- Guides the light of one infrared emitter out of a small sensor box. None may leak sideways to the receiver in the same box. The receiver stands in a shade of its own, a tube from the box's lid down to the board.
- Datum: the box wall's outer face, outward positive, mm.
- The wall is 0.9 to 1.0 thick, with a hole 4.7 across that is split by the box's seam.
- The emitter's body is 3 across. Its flange, 3.8 across, has its front face at −2.3; its dome ends at +2.0. It stands on two soldered leads 0.45 square, 2.0 to 2.4 above the board.
- Two of the four places are tilted 8° to the wall.
- Children will pull at it and push on it.
- 800,000 a year, one piece for all places.

A plain tube with a flange does most of this. The tube is 4.6 across and runs from the emitter's flange to +2.3, so the dome ends 0.3 inside it and is shielded from scratches. The bore is about 3.1, close round the body, which leaves little way for stray light. The emitter's flange and the upper half of its back stay bare, and the receiver's shade must keep off what leaks there. I mould it in black PP, with walls near 0.75.

The inner flange is 5.6 across and cannot pass the 4.7 hole, so the closed seam holds the sleeve against pulling without glue. Pushed inward, it bears on the emitter's own flange. The emitter's two leads alone are too weak for that: they bend at about 4 N (2 × 0.45³/6 mm³ × 250 MPa / 2.0 mm), less than a child's finger gives, and the sleeve then goes in by 0.5 or more. So I ask the sensor board's designer to bed each emitter's back on the board in black epoxy that doesn't slump, 4 wide, 3 long and as high as the leads. A longer bed could meet the receiver's shade and keep the lid from closing. The leads turn down inside the bed, 1.7 ahead of its inner end, and are then pulled and sheared instead of bent. At 40 N each takes a pull of 28 N (40 × 2.4 / 1.7 / 2), or 140 MPa, and a shear of 20 N, or 99 MPa. Together that is 220 of its 250 MPa (√(140² + 3 × 99²)), even if the epoxy lets go of the board.

The flange's front face stands at −1.5, about half a millimetre behind the wall. The tilted places need that room: at 8° the flange's edge moves 0.4 toward the wall. One piece therefore fits all four.

The mould parts at the flange's shoulder with a pin for the bore, and the gate's scar on the flange stays hidden inside the box.

CAD program (build123d, mm):

```python
"""Emitter sleeve."""

import functools
from build123d import *

LEAD_IN = 0.3
LED_D = 3
SLEEVE_D, SLEEVE_OUT, SLEEVE_IN, SLEEVE_FLANGE_D, SLEEVE_FLANGE = 4.6, 2.3, 2.3, 5.6, 0.8


@functools.cache
def make_emitter_sleeve():
    with BuildPart() as sleeve:
        with BuildSketch(Plane.XZ):
            bore, shoulder = LED_D / 2 + 0.05, SLEEVE_FLANGE - SLEEVE_IN
            Polygon((bore + 0.1, -SLEEVE_IN), (SLEEVE_FLANGE_D / 2, -SLEEVE_IN), (SLEEVE_FLANGE_D / 2, shoulder), (SLEEVE_D / 2, shoulder),
                    (SLEEVE_D / 2 - 0.05, SLEEVE_OUT), (bore - 0.03, SLEEVE_OUT), (bore + 0.02, LEAD_IN - SLEEVE_IN), align=None)
        revolve(axis=Axis.Z)
    return sleeve.part


result = make_emitter_sleeve()
```
